A small pneumatic cylinder needs a removable end closure, 2,000 a year. Heights are from the face that rests on a 17 × 1 bore circlip, positive towards the cylinder. The closure sits in a 17 mm bore that ends in a 45° shoulder starting at height 3.4, and its inner face, at 3.6, is the piston's end stop. It sees 6 bar, and a piston hub 10 mm across lands on it with up to 104 N. The seal is a 15 × 1 O-ring. On the outside, a mounting plate's spigot may come within 1 mm of the circlip face, and the circlip's lugs leave a 10 mm opening. Fitters must be able to draw the closure out with hand tools.

Six bar on a 17 mm bore is 136 N, little for a solid disc, so the plug is turned from 6061-T6 bar and anodised. It is 16.94 mm across and 3.6 mm thick.

A 0.3 mm chamfer on the inner rim meets the 45° shoulder and stops the plug on the way in. The seal groove is 15.4 mm across and 1.4 mm wide, which squeezes the 1 mm cord to 0.8 mm.

To pull the plug, a fitter screws an M3 screw into its outer face. The thread is blind, so it cannot leak. A boss 8 mm across and 0.8 mm high gives it depth and still leaves about 1.1 mm of metal beyond the drill's point. The boss fits between the circlip's lugs and stays at least 0.2 mm short of the plate's spigot.

CAD program (build123d, mm):

```python
"""Rear plug. z = 0 is the face that bears on the circlip."""

import math
from build123d import *

EDGE = 0.2  # broken edges and small lead-ins
LEAD = 0.3  # lead-ins
M3 = (3, 0.5, 2.5)
DRILL_POINT = 140
SPIGOT_D = 17
PLUG_D, PLUG_H = SPIGOT_D - 0.06, 3.6
PLUG_BOSS_D, PLUG_BOSS_H = 8, 0.8
PULLER_THREAD_DEPTH, PULLER_DRILLED = 2, 2.8  # blind M3 by which the plug is drawn out
PLUG_GROOVE_D, PLUG_GROOVE_W, PLUG_LAND = 15.4, 1.4, 1.3  # for O-ring 15 x 1


def blind_hole(drill, drilled, wide, deep, mouth):
    """The room of a tapped or reamed hole below z = 0, with its chamfered mouth and the drill's point."""
    point = drill / 2 / math.tan(math.radians(DRILL_POINT / 2))
    with BuildPart(mode=Mode.PRIVATE) as hole:
        with BuildSketch(Plane.XZ):
            Polygon((0, 0), (mouth / 2, 0), (wide / 2, (wide - mouth) / 2), (wide / 2, -deep), (drill / 2, -deep),
                    (drill / 2, -drilled), (0, -drilled - point), align=None)
        revolve(axis=Axis.Z)
    return hole.part


r, boss = PLUG_D / 2, PLUG_BOSS_D / 2
puller_hole = blind_hole(M3[2], PULLER_DRILLED, M3[0], PULLER_THREAD_DEPTH, M3[0] + EDGE)
with BuildPart() as plug:
    with BuildSketch(Plane.XZ):
        Polygon((0, -PLUG_BOSS_H), (boss - EDGE, -PLUG_BOSS_H), (boss, EDGE - PLUG_BOSS_H), (boss, 0), (r, 0),
                (r, PLUG_H - LEAD), (r - LEAD, PLUG_H), (0, PLUG_H), align=None)
        with Locations((PLUG_GROOVE_D / 2, PLUG_LAND)):
            Rectangle(r, PLUG_GROOVE_W, align=Align.MIN, mode=Mode.SUBTRACT)
    revolve(axis=Axis.Z)
    with Locations(Pos(0, 0, -PLUG_BOSS_H) * Rot(180, 0, 0)):
        add(puller_hole, mode=Mode.SUBTRACT)

result = plug.part
```
